Thin PP filter fabric, 0.5 mm thick, needs a support in a robot vacuum's dust box that the owner can wash and cannot put back upside down. From the robot's centre and the filter's seat, the recess spans x 12.6 to −86.6 and y ±64.6 with R18.6 front and R43.6 rear corners; dusty air blows up from a 50 × 5 chute at x 2 that ends 12.4 below, and clean air goes down a chimney of 28 bore and 30.6 outside at x −60. The box's cover bears down 1.9 above the seat and has two wells, 24.2 × 20.2 outside at x −28, y ±14.5, that reach 6.5 below the seat; suction is up to 300 Pa from above, and 100,000 are needed each year.

Suction pulls the fabric upward with at most about 4 N, so the frame lies on top of it and the fabric rests against its bars. I mould it in PP, to which PP fabric can be welded without glue.

It is 1.4 thick, which with the fabric fills the 1.9 under the cover. Bars 2 wide leave openings of about 18 × 20. A ring round the chimney keeps dusty air out of it, and a closed plate over the chute lets no air through the fabric there, so the stream turns aside. The plate lies behind the fabric, so it backs it but doesn't shield it: grit can still strike the fabric over the chute.

The cover's wells dip below the filter, so two cups with 1.1 mm walls take them, with 0.3 of room. They also settle the last demand: upside down, the cups stand up against the wells and the cover won't shut. The whole frame opens straight from its mould.

The model, in FreeCAD:

```python
"""Filter frame. It lies on the clean side of the mesh, and so bears the suction. Two cups take the cover's finger wells: upside down, they keep the cover from shutting.
x and y run from the robot's centre; z = 0 is the frame's underside, 0.5 above the filter's seat. FILTER_Z (the seat) and GRIP_Z are heights above the floor."""

import math
import FreeCAD as App
import Part
from FreeCAD import Vector

THIN = 1.3
DRAFT = 1
THROAT_L = 50
BOX_FRONT = 14
BOX_REAR = -88
BOX_HALF = 66
BOX_FRONT_R = 20
BOX_REAR_R = 45
FILTER_Z = 50.4
CHIMNEY_D = 28
FRAME_T = 1.4
MESH_T = 0.5
GRIP_X, GRIP_Y, GRIP_L, GRIP_W, GRIP_Z, GRIP_WALL, GRIP_GAP = -28, 14.5, 22, 18, 45, 1.1, 0.3  # two finger wells in the box's cover
FAN_X = -60
FILTER_GROW = -THIN - 0.35
CUP_GROW = 2 * GRIP_WALL + GRIP_GAP
SIDES = (1, -1)
FAN = Vector(FAN_X, 0, 0)


def outline(corners, z=0):
    """A rectangle of corners (u, v, radius), counterclockwise from the lowest u and v, as a wire at the height z."""
    arcs = []
    for n, (i, j) in enumerate(((1, 1), (-1, 1), (-1, -1), (1, -1))):
        u, v, r = corners[n]
        start = (180 + 90 * n) % 360
        arcs.append(Part.makeCircle(r, Vector(u + i * r, v + j * r, z), Vector(0, 0, 1), start, start + 90))
    edges = []
    for n, arc in enumerate(arcs):
        edges += [arc, Part.makeLine(arc.Vertexes[-1].Point, arcs[(n + 1) % 4].Vertexes[0].Point)]
    return Part.Wire(edges)


def pad(length, width, x=0, y=0):
    """A rectangle about x, y, as thick as the frame."""
    return Part.makeBox(length, width, FRAME_T, Vector(x - length / 2, y - width / 2, 0))


def box_corners(grow):
    front, rear, half = BOX_FRONT + grow, BOX_REAR - grow, BOX_HALF + grow
    return [(rear, -half, BOX_REAR_R + grow), (front, -half, BOX_FRONT_R + grow), (front, half, BOX_FRONT_R + grow), (rear, half, BOX_REAR_R + grow)]


def box_plate(grow):
    return Part.Face(outline(box_corners(grow))).extrude(Vector(0, 0, FRAME_T))


def grip_corners(grow, side):
    length, width = GRIP_L + 2 * grow, GRIP_W + 2 * grow
    return [(GRIP_X + i * length / 2, side * GRIP_Y + j * width / 2, 5 + grow) for i, j in ((-1, -1), (1, -1), (1, 1), (-1, 1))]


def drafted_grip(grow, side, root, tip):
    """A finger well's outline from the height root to the height tip, toward which it narrows by the draft angle."""
    inset = abs(tip - root) * math.tan(math.radians(DRAFT))
    return Part.makeLoft([outline(grip_corners(grow, side), root), outline(grip_corners(grow - inset, side), tip)], True, True)


cup_floor = GRIP_Z - GRIP_WALL - GRIP_GAP - FILTER_Z - MESH_T
box_x = (BOX_FRONT + BOX_REAR) / 2

rim = box_plate(FILTER_GROW).cut(box_plate(-THIN - 4.5))
parts = [pad(2, 2 * BOX_HALF, box_x + x) for x in (-30, -10, 10, 30)]
parts += [pad(BOX_FRONT - BOX_REAR, 2, box_x, y) for y in (-44, -22, 0, 22, 44)]
parts.append(pad(BOX_FRONT + 8, THROAT_L + 8, (BOX_FRONT - 8) / 2))  # baffle over the chute
parts.append(pad(GRIP_L + 2 * CUP_GROW + 6, 2 * (GRIP_Y + CUP_GROW + 2) + GRIP_W, GRIP_X))
parts.append(Part.makeCylinder(CHIMNEY_D / 2 + 4, FRAME_T, FAN))
frame = rim.multiFuse(parts)
frame = frame.cut(Part.makeCylinder(CHIMNEY_D / 2, FRAME_T, FAN))
frame = frame.common(box_plate(FILTER_GROW)).removeSplitter()

for s in SIDES:
    frame = frame.fuse(drafted_grip(CUP_GROW, s, FRAME_T - 0.2, cup_floor - GRIP_WALL))
    frame = frame.cut(drafted_grip(GRIP_WALL + GRIP_GAP, s, FRAME_T + 0.2, cup_floor))

result = frame.removeSplitter()
Part.show(result)
```
